Pickers climb to a platform's deck on three treads threaded onto a single upright, which leans 10° outward toward its foot. Measured down from its top end, an 8 mm lug on the deck's frame meets its front face from 12 to 174 mm, and the treads sit at 190, 480 and 770 mm, each 400 mm wide with 40 mm deep aprons under it that are welded to the upright's front and back. A person of 150 kg may stand 250 mm behind the lug and 200 mm to one side, in mud and rain; 40 are made a year.

A square section suits treads and aprons: they meet flat faces, and the treads can't turn. The pole is S355 tube, 40 × 40 × 3, sawn square at both ends.

Weight behind the lug gives 1.5 kN × 250 mm = 375 N m, and standing at a tread's end adds 300 N m sideways. With a section modulus of 4,700 mm³, the corner sees 80 + 64 = 144 MPa, well under yield.

The length is 815 mm. That ends the pole about level with the lowest tread's aprons, so their welds have nearly their full depth and nothing sticks out below to catch on the ground.

Two 20 mm holes are drilled through the outward wall near the top, 22 and 110 mm from the end.

The part in FreeCAD (millimetres):

```python
"""Ladder pole."""

import FreeCAD as App
import Part
from FreeCAD import Vector


POLE = (40, 40, 3)
POLE_LENGTH = 815
POLE_HOLE = 20
POLE_HOLES = (22, 110)


def rounded_bar(width, height, radius, start, end):
    bar = Part.makeBox(end - start, width, height, Vector(start, -width / 2, -height / 2))
    long_edges = [e for e in bar.Edges if e.BoundBox.XLength > (end - start) / 2]
    return bar.makeFillet(radius, long_edges)


def tube(section, start, end):
    """A length of tube along X."""
    width, height, wall = section
    outer = rounded_bar(width, height, 2 * wall, start, end)
    inner = rounded_bar(width - 2 * wall, height - 2 * wall, wall, start, end)
    return outer.cut(inner)


def drill(shape, d, way, depth, *mouths):
    """Holes from each mouth along a direction."""
    return shape.cut([Part.makeCylinder(d / 2, depth, mouth, way) for mouth in mouths])


Z = Vector(0, 0, 1)

pole = tube(POLE, 0, POLE_LENGTH)
pole = drill(pole, POLE_HOLE, Z, 2 * POLE[2], *[Vector(x, 0, -POLE[1] / 2) for x in POLE_HOLES])

result = pole
Part.show(result)
```
